- Links the inner ankle pivot of a foot trainer to the stay behind the calf.
- Datum: the ankle axis at the leg's mid-plane. Distances run out, back and up.
- Pivot: a 12 mm bush is pressed in on the axis. Its 1 mm flange runs on the foot's ear, whose face is 50 out. The ear swings 50° close inside this piece.
- Stay: back face 76.5 back, edge 46 out, M4 threads 40 out at heights 22 and 51.
- Angle sensor: two 7.1 mm standoffs at (−3, −16) and (19, −16), back and up. Its board and guard lie outside this piece, from 15.5 ahead of the axis to 28 behind.
- Ankle strap: a 7.1 mm standoff at (45, 29). Cable clip: M3 at (51, 8).
- Load: 320 N at the pivot during a calf spasm, mostly down.
- Worn on the leg, so mass counts.
- 40 a year.

Pivot and stay lie at right angles to each other, so a flat web with a short rear tab joins them directly. It is 4 mm 5052, cut by laser and bent twice. The bush seat is reamed after bending, so that it stays round.

The inner face is 51 mm out, which leaves exactly the bush's flange between plate and ear. At the stay the web is 44 mm deep. Take 3 mm sheet first, with a washer under each screw head. If the pivot pulls straight back, 320 N acts 12.5 mm outside the screws and bends the tab with 4 N m. Beside the two screw holes, over 35 × 3² / 6 = 52.5 mm³, that is 76 MPa. But most of the pull is down. It acts 78 mm ahead of the tab and twists it with 25 N m, which the screws, 29 mm apart, take as 860 N each. At the lower one that is 10.8 N m over half the section, 17.5 × 3² / 6 = 26 mm³, or about 410 MPa against a yield of 193.

So 3 mm would be too weak by a factor of two. The sheet is therefore 4 mm, and a steel bar, 13 × 44 × 4 mm, lies under both screw heads in place of the washers, flush with the stay's edge, its corners cut like the tab's to keep 25 mm from the rising heel. Then the tab bends only outside that edge: 860 N × 7 mm over 22 × 4² / 6 = 59 mm³ is about 103 MPa, still to be tested. The screws are 14 mm long, and the ankle strap's standoff is 5 mm. Thicker sheet and bar add about 30 g, which the leg has to carry.

A front flange turns outward by 15 mm. It stiffens the free edge and stands before the sensor. Four slots, 6 mm wide, save weight without admitting a finger.

The model, in FreeCAD, leaves out the bar, which is a piece of its own:

```python
"""Inner ankle plate. Carries the inner pivot, the angle sensor and the ankle strap's screw; the origin is on the ankle axis, in the middle of the leg.
Out is -x, back is +y."""

import math
import FreeCAD as App
import Part
from FreeCAD import Vector

SKIN = 1.5
THICK = 4  # this plate's sheet; at 3 the rear tab would yield
HEAVY = 4
SOLE = HEAVY
M3 = 3
CLEAR_M4 = 4.5
STANDOFF_M4 = 7.1
LEAD_IN, EASE = 0.4, 2  # chamfer of a seat, radius of a sheet's corner
SLIM_SLOT = 6  # slots that save weight are too narrow for a finger
END_ROUND = 6
EAR_X = 46
BUSH_D = 12
BUSH_FLANGE = 1
BUSH_MOUTH = BUSH_D + 2 * LEAD_IN
PLATE_X = EAR_X + SOLE + BUSH_FLANGE  # this plate's inner face
PLATE_FRONT = -14
PLATE_BOSS = 11
PLATE_NOSE = 20
INNER_LIP = (-70, -30, PLATE_BOSS)
INNER_ARM = (14, 58)
NOSE_TOP = 42
INNER_WEB = [(27, -24, 6)]  # from here the lower edge runs straight to the rear tab
INNER_DIP = (48, NOSE_TOP, 20)
INNER_SLOTS = [((29, 20), (29, 33)), ((32, -7), (32, 10)), ((58, 22), (58, 35)), ((19, -4), (19, 2))]
TAB_END, STAY_SCREW_X = 33, 40  # the rear tab's free edge and its screws, out from the mid-plane; a separate steel bar lies under their heads
INNER_STAY_Z, OUTER_STAY_Z = (22, 51), (31, 53)
ARCH_X = (-38, -15, 35, 43)
CALF_Y = 8
PAD_RADIUS = 60
SHELL, SHELL_GAP = SKIN, 2  # a sheet shell round the calf, and the gap between it and the stay
STAY_Y = CALF_Y + PAD_RADIUS + SHELL + SHELL_GAP
STAY_THICK = 5
STAY_BACK = STAY_Y + STAY_THICK
ANKLE_STRAP_SCREW = (45, 29)
SENSOR_SCREWS = [(-3, -16), (19, -16)]
WEB_CLIP = (51, 8)


STAY_SCREWS = [*((-STAY_SCREW_X, z) for z in INNER_STAY_Z), *((STAY_SCREW_X, z) for z in OUTER_STAY_Z)]


def front(y):
    """Sketch plane (x, z) at y; it extrudes toward the toes."""
    return App.Placement(Vector(0, y, 0), App.Rotation(Vector(1, 0, 0), 90))


def side(x):
    """Sketch plane (y, z) at x; it extrudes toward +x."""
    return App.Placement(Vector(x, 0, 0), App.Rotation(Vector(1, 1, 1), 120))


def level(z):
    return App.Placement(Vector(0, 0, z), App.Rotation())


def extrude(face, plane, amount):
    """Extrude a face drawn in XY and put it on its sketch plane."""
    solid = face.extrude(Vector(0, 0, amount))
    solid.Placement = plane
    return solid


def outline(*corners):
    """A face through corners (u, v) or (u, v, radius)."""
    points = [Vector(*corner[:2]) for corner in corners]
    stops = []
    for i, (u, v, *radius) in enumerate(corners):
        corner = points[i]
        if radius:
            before = (points[i - 1] - corner).normalize()
            after = (points[(i + 1) % len(points)] - corner).normalize()
            half = before.getAngle(after) / 2
            reach = radius[0] / math.tan(half)
            middle = (before + after).normalize() * (radius[0] / math.sin(half) - radius[0])
            stops.append([corner + before * reach, corner + middle, corner + after * reach])
        else:
            stops.append([corner])
    edges = []
    for last, stop in zip(stops[-1:] + stops, stops):
        if (stop[0] - last[-1]).Length > 1e-6:
            edges.append(Part.LineSegment(last[-1], stop[0]).toShape())
        if len(stop) == 3:
            edges.append(Part.Arc(*stop).toShape())
    return Part.Face(Part.Wire(edges))


def holes(diameter, *centres):
    return [Part.Face(Part.Wire(Part.Circle(Vector(*centre), Vector(0, 0, 1), diameter / 2).toShape())) for centre in centres]


def slots(width, *runs):
    """Faces with round ends about two points each."""
    faces = []
    for run in runs:
        a, b = (Vector(*point) for point in run)
        along = (b - a).normalize() * (width / 2)
        across = Vector(-along.y, along.x, 0)
        faces.append(Part.Face(Part.Wire([
            Part.LineSegment(a - across, b - across).toShape(),
            Part.Arc(b - across, b + along, b + across).toShape(),
            Part.LineSegment(b + across, a + across).toShape(),
            Part.Arc(a + across, a - along, a - across).toShape(),
        ])))
    return faces


(low, high), (edge, lip_low, lip_high), back = INNER_ARM, INNER_LIP, STAY_BACK - THICK

sheet = outline((PLATE_FRONT, lip_low), *INNER_WEB, (back, low), (back, high), INNER_DIP, (PLATE_NOSE, NOSE_TOP, END_ROUND), (PLATE_NOSE, lip_high, 4), (PLATE_FRONT, lip_high))
sheet = sheet.cut(holes(STANDOFF_M4, *SENSOR_SCREWS, ANKLE_STRAP_SCREW) + holes(M3, WEB_CLIP) + slots(SLIM_SLOT, *INNER_SLOTS)).Faces[0]
plate = extrude(sheet, side(-PLATE_X), -THICK)

pivot, out = Vector(-PLATE_X, 0, 0), Vector(-1, 0, 0)
plate = plate.cut(Part.makeCylinder(BUSH_D / 2, THICK, pivot, out))
plate = plate.cut(Part.makeCone(BUSH_MOUTH / 2, BUSH_D / 2, LEAD_IN, pivot, out))

# front lip, bent outward
lip = extrude(outline(
    (-PLATE_X, PLATE_FRONT),
    (-PLATE_X, PLATE_FRONT - 2 * THICK, 2 * THICK),
    (edge, PLATE_FRONT - 2 * THICK),
    (edge, PLATE_FRONT - THICK),
    (-PLATE_X - THICK, PLATE_FRONT - THICK, THICK),
    (-PLATE_X - THICK, PLATE_FRONT),
), level(lip_low), lip_high - lip_low)
lip = lip.makeFillet(EASE, [e for e in lip.Edges if abs(e.CenterOfMass.x - edge) < 0.01 and abs(e.Length - THICK) < 0.01])

# rear bend, toward the mid-plane
bend = extrude(outline(
    (-PLATE_X, back),
    (-PLATE_X, STAY_BACK, THICK),
    (THICK - PLATE_X, STAY_BACK),
    (THICK - PLATE_X, STAY_BACK + THICK),
    (-PLATE_X - THICK, STAY_BACK + THICK, 2 * THICK),
    (-PLATE_X - THICK, back),
), level(low), high - low)

# rear tab
tab = outline((THICK - PLATE_X, low), (ARCH_X[0], low, EASE), (-TAB_END, low + HEAVY, EASE), (-TAB_END, high, END_ROUND), (THICK - PLATE_X, high))
tab = tab.cut(holes(CLEAR_M4, *STAY_SCREWS[:2])).Faces[0]
tab = extrude(tab, front(STAY_BACK), -THICK)

result = plate.multiFuse([lip, bend, tab]).removeSplitter()
Part.show(result)
```
